This pinion sits on a servo motor and drives the wrist's bend axis. All distances run from the motor's flange face toward the shaft's end.

The shaft is 19 mm, with a shoulder at 6 mm, its end at 64 mm, a 6 mm key and an M6 thread in the end for a 28 mm washer. The driven wheel has 76 teeth of module 2 and lies 120 mm from the motor's axis; its 12 mm wide teeth run from 46 to 58 mm. A further wheel of 156 mm diameter, also with 76 teeth of module 2, turns on the same axis from 23 to 35 mm.

Motor and pinion are pulled out together through a 95 mm opening. Peak torque is 17 N m, top speed 3,800 rpm, in an oil bath. Yearly need: 300.

The centre distance settles the teeth: 120 mm at module 2 against 76 teeth leaves 44. The tip is then 92 mm across and passes the 95 mm opening. On its way out the pinion also meets the further wheel, whose tips it overlaps by 4 mm: 46 + 78 − 120. Both have module 2, so it slides through that wheel's gaps once the loosened motor is turned slightly to line up the teeth.

At 3,800 rpm the pitch circle of 88 mm runs at 17.5 m/s. I therefore take 16MnCr5, turned, hobbed, case-hardened and ground on the flanks, with 0.06 mm taken off for backlash.

The teeth are 12 mm wide, like the wheel's. A slim hub of 34 mm carries them out to their plane. It stays 25 mm clear of the nearer wheel: 120 − 78 − 17.

The hub runs from the shaft's shoulder at 6 mm to 65 mm, 1 mm past the shaft's end, so the end washer clamps the pinion and not the shaft. The keyway goes right through the 19 mm bore.

CAD program (CadQuery, mm):

```python
"""Bend pinion. The motor's flange face is at z = 0 and the shaft points toward -z, so the brief's distances are negative here."""

import math
import cadquery as cq

NIP = 1  # a shaft ends this far inside what its end washer clamps
LEAD_IN = 0.5
KEY = 6
KEYWAY_RISE = 2.8
MODULE = 2
TEETH = 44
BACKLASH = 0.06  # each wheel of a pair gives this backlash
GEAR_WIDTH = 12
GEAR_START = -58
MOTOR_SHAFT = 19
MOTOR_REACH = 64


def polar(r, angle):
    return r * math.cos(math.radians(angle)), r * math.sin(math.radians(angle))


def tooth_flank(module, teeth, backlash):
    """(radius, half the tooth's angle) from root to tip of a 20 degree involute."""
    pitch = module * teeth / 2
    base, root, tip = pitch * math.cos(math.radians(20)), pitch - 1.25 * module, pitch + module
    involute = lambda r: math.tan(a := math.acos(min(base / r, 1))) - a
    half = (math.pi * module / 2 - backlash) / (2 * pitch) + involute(pitch)
    return [(r, math.degrees(half - involute(r))) for r in (root, pitch, tip)]


def tooth_outline(plane, flank, teeth):
    step = 360 / teeth
    for k in range(teeth):
        rise, fall = ([polar(r, k * step + side * half) for r, half in flank] for side in (-1, 1))
        plane = plane.lineTo(*rise[0]) if k else plane.moveTo(*rise[0])
        plane = plane.threePointArc(*rise[1:]).lineTo(*fall[2]).threePointArc(fall[1], fall[0])
    return plane.close()


PINION_SEAT = -MOTOR_REACH - NIP
END = -6
HUB = 34
length = END - PINION_SEAT

toothed = tooth_outline(
    cq.Workplane("XY", origin=(0, 0, GEAR_START)),
    tooth_flank(MODULE, TEETH, BACKLASH),
    TEETH,
).extrude(GEAR_WIDTH)

top = MOTOR_SHAFT / 2 + KEYWAY_RISE
keyway = cq.Workplane("XY", origin=(0, 0, PINION_SEAT)).box(top, KEY, length, centered=(False, True, False))

result = (
    cq.Workplane("XY", origin=(0, 0, PINION_SEAT))
    .circle(HUB / 2)
    .extrude(length)
    .union(toothed)
    .faces(">Z")
    .workplane()
    .hole(MOTOR_SHAFT)
    .faces("<Z or >Z")
    .edges()
    .chamfer(LEAD_IN)
    .cut(keyway)
)
```
